Background: the shaft of a 4,000 rpm servo motor whose pinion hangs far out into a gearbox. Stations in mm from the mounting face, positive toward the pinion.

- Pinion: bore 32, mouth at 31, stops on the shaft's end at 70, M8 set screw at 61.5. It is pressed on with 0.08 interference, and its bore must be vented.
- Seal lip for 35, between 17.5 and 24.5.
- Front bearing, bore 40, -11 to 7, with a pressed collar ahead of it to 14.5.
- Rotor core with end rings, bore 45, -28 to -130. Tongues 8 wide.
- Brake hub, bore 38, -135 to -161, key 10 x 8 x 22, circlip behind.
- Rear bearing, bore 30, -175 to -191.
- Resolver, bore 14, from -198, tongue 4 wide, M6 bolt.
- Load: 4,660 N across the pinion at 121.5, with 70 N m, reversing.
- 3,000 a year.

The overhung force decides this shaft. Just ahead of the seal's track it bends the 32 mm stub with 4,660 x 91 / 3,240 = 131 MPa, reversing at every turn. I use 42CrMo4, quenched and tempered, and induction harden it from the front bearing into the pinion's seat. That also gives the seal a hard track.

Diameters fall away from a 50 mm collar to both ends, so every piece slides on from its own side. A 20 degree cone leads from 35 down to the stub, with a 3 mm radius at its foot. It spares the shaft a sharp step and lets the seal's lip slide up. The corners at the front bearing's shoulder and behind the seal's track have 0.8 mm.

The pinion's seat is 32.08 mm. An 8.5 mm slot, open at the end, takes the set screw and vents the bore. One long keyway, run out at the brake's seat, serves the core's tongues. A slot in line with it clocks the resolver. The seats are ground between centres. At the resolver's end the M6 hole serves as the centre. A plain mouth would offer the grinder's centre only the thread's edge, so it has a 60 degree countersink, 9 mm wide at the face. That is 2.6 mm deep down to the thread, of which it leaves 14.4 mm, and it stays 1 mm clear of the resolver's slot.

The part in build123d (millimetres):

```python
"""Shaft."""

import functools
import math
from build123d import *

CHAMFER = 0.5
TAP_DRILL = {4: 3.3, 5: 4.2, 6: 5, 8: 6.8, 12: 10.4}
FRONT_BEARING, FRONT_BEARING_Z = (40, 80, 18), -11  # 6208
STACK_Z = -34
SHEET = 0.5
SHEETS = 180
STACK = SHEET * SHEETS
CORE_BORE = 45
CORE_KEY_W, CORE_KEY_R = 8, 19.5
BALANCE_T = 6
PRESS = 0.06
PINION_PRESS = 0.08  # the seat carries the overhung tooth force as well as the torque, and must not creep under it
BEARING_FIT, SLIP = 0.01, 0.02  # k5 under a bearing; play under the brake hub and the resolver
TRACK_D, TRACK_Z = 35, 26.5  # the seal runs here
STUB_D, STUB_Z, STUB_LEAD = 32, 70, (1, 2)  # the pinion's seat
STUB_CONE, STUB_R = 20, 3  # from the track down to the stub; the seal's lip slides up it
ROOT_R = 0.8  # in the corners that carry the pinion's load
FRONT_SEAT_Z, COLLAR_D, STEP_D = 15.5, 50, 43
HUB_SEAT_D, HUB_Z, HUB_L = 38, -161, 26
REAR_BEARING, REAR_BEARING_Z = (30, 62, 16), -191  # 6206
TAIL_D, TAIL_Z, RESOLVER_SEAT_D, RESOLVER_Z, END_Z = 24, -192, 14, -198, -213.5
RESOLVER_KEY_W = 4
RESOLVER_KEY_R = 5.5
RESOLVER_KEY_Z = -201.5
END_THREAD, END_DRILLED = 17, 21  # M6
KEY = (10, 8, 22)  # DIN 6885 A
KEY_DEPTH = 5
KEY_GRIP = 0.02
CLIP = (1.75, 36, 1.85, 5.8, 4.2, 5.4)  # DIN 471 38: thickness, groove, its width, lug, back, gap
SET_SLOT_R = 11.5
SET_SLOT_W = 8.5
SET_SCREW_Z = 61.5


def tan(angle):
    return math.tan(math.radians(angle))


def half_section(points):
    """A closed outline of (diameter, z), to revolve about z."""
    return Face(Wire.make_polygon([(d / 2, 0, z) for d, z in points]))


def ring_section(outside, inside, length, edge=0.0):
    if not edge:
        return half_section([(inside, 0), (outside, 0), (outside, length), (inside, length)])
    e = 2 * edge
    return half_section([(inside + e, 0), (outside - e, 0), (outside, edge), (outside, length - edge), (outside - e, length), (inside + e, length), (inside, length - edge), (inside, edge)])


def circle_of(builder, d, z):
    """The round edge of that diameter at z."""
    return min(builder.edges().filter_by(GeomType.CIRCLE), key=lambda e: abs(2 * e.radius - d) + abs(e.arc_center.Z - z))


@functools.cache
def tapped(size, thread, drilled):
    """A blind tapped hole along -z, with its drill's point."""
    core = TAP_DRILL[size]
    with BuildPart() as hole:
        revolve(half_section([(0, 0), (size, 0), (size, -thread), (core, -thread), (core, -drilled), (0, -drilled - core / 2 / tan(70))]), Axis.Z)
    return hole.part


def at(spots, z, down=False):
    """Places on the face at z, looking out of it."""
    return [Location((x, y, z), (180 if down else 0, 0, 0)) for x, y in spots]


def slot_outline(spot, width, way, reach=40):
    """A slot with a round end at spot, open toward the angle way."""
    with BuildSketch() as slot:
        with Locations(Location(spot, way)):
            SlotCenterPoint((reach / 2, 0), (0, 0), width)
    return slot.face()


CORE_END_Z = STACK_Z - STACK
HUB_CLIP_Z = HUB_Z - CLIP[2]
COLLAR_Z = STACK_Z + BALANCE_T
KEY_Z = HUB_Z + HUB_L / 2
FRONT_JOURNAL_D, REAR_JOURNAL_D, PINION_SEAT_D = FRONT_BEARING[0] + BEARING_FIT, REAR_BEARING[0] + BEARING_FIT, STUB_D + PINION_PRESS
CONE_Z = TRACK_Z + (TRACK_D - PINION_SEAT_D) / 2 / tan(STUB_CONE)
FRONT_STEPS = [(COLLAR_D, FRONT_BEARING_Z), (FRONT_JOURNAL_D, FRONT_SEAT_Z)]
REAR_STEPS = [(COLLAR_D, COLLAR_Z), (CORE_BORE + PRESS, CORE_END_Z - BALANCE_T - 1), (STEP_D, HUB_Z + HUB_L), (HUB_SEAT_D - SLIP, REAR_BEARING_Z + REAR_BEARING[2]),
              (REAR_JOURNAL_D, TAIL_Z), (TAIL_D, RESOLVER_Z), (RESOLVER_SEAT_D - SLIP, END_Z)]
STUB = [(TRACK_D, FRONT_SEAT_Z), (TRACK_D, TRACK_Z), (PINION_SEAT_D, CONE_Z), (PINION_SEAT_D, STUB_Z - STUB_LEAD[1]), (PINION_SEAT_D - 2 * STUB_LEAD[0], STUB_Z)]
CENTRE_D, END_CENTRE_D = 5, 9  # centres for grinding: at the pinion's end, and in the mouth of the resolver's M6 hole


def shaft_contour(steps, way):
    """(diameter, z) from the collar toward way, with a lead-in on each step."""
    points = []
    for k, (d, z) in enumerate(steps):
        if k:
            points.append((d, steps[k - 1][1]))
        points += [(d, z - way * CHAMFER), (d - 2 * CHAMFER, z)]
    return points


with BuildPart() as shaft:
    revolve(half_section([(0, END_Z + END_CENTRE_D / 2 / tan(30)), (END_CENTRE_D, END_Z), *shaft_contour(REAR_STEPS, -1)[::-1], *shaft_contour(FRONT_STEPS, 1), *STUB, (CENTRE_D, STUB_Z), (0, STUB_Z - CENTRE_D / 2 / tan(30))]), Axis.Z)
    fillet([circle_of(shaft, FRONT_JOURNAL_D, FRONT_BEARING_Z), circle_of(shaft, TRACK_D, FRONT_SEAT_Z)], ROOT_R)
    fillet(circle_of(shaft, PINION_SEAT_D, CONE_Z), STUB_R)
    revolve(Pos(0, 0, HUB_CLIP_Z) * ring_section(HUB_SEAT_D + 1, *CLIP[1:3]), Axis.Z, mode=Mode.SUBTRACT)
    with Locations(*at([(0, 0)], END_Z, down=True)):
        add(tapped(6, END_THREAD, END_DRILLED), mode=Mode.SUBTRACT)
    # keyways for the core's tongues and the brake hub
    with BuildSketch(Plane.YZ.offset(CORE_KEY_R)):
        SlotCenterPoint((0, (STACK_Z + HUB_Z + HUB_L) / 2), (0, STACK_Z), CORE_KEY_W)
    extrude(amount=COLLAR_D, mode=Mode.SUBTRACT)
    with BuildSketch(Plane.YZ.offset(HUB_SEAT_D / 2 - KEY_DEPTH)):
        with Locations((0, KEY_Z)):
            SlotOverall(KEY[2], KEY[0] - KEY_GRIP, rotation=90)
    extrude(amount=KEY[1], mode=Mode.SUBTRACT)
    # slots for the resolver's tongue and the set screw, open at the ends
    for floor, z, width, way in ((RESOLVER_KEY_R, RESOLVER_KEY_Z, RESOLVER_KEY_W, -90), (SET_SLOT_R, SET_SCREW_Z, SET_SLOT_W, 90)):
        with BuildSketch(Plane.YZ.offset(floor)):
            add(slot_outline((0, z), width, way))
        extrude(amount=STUB_D, mode=Mode.SUBTRACT)

result = shaft.part
```
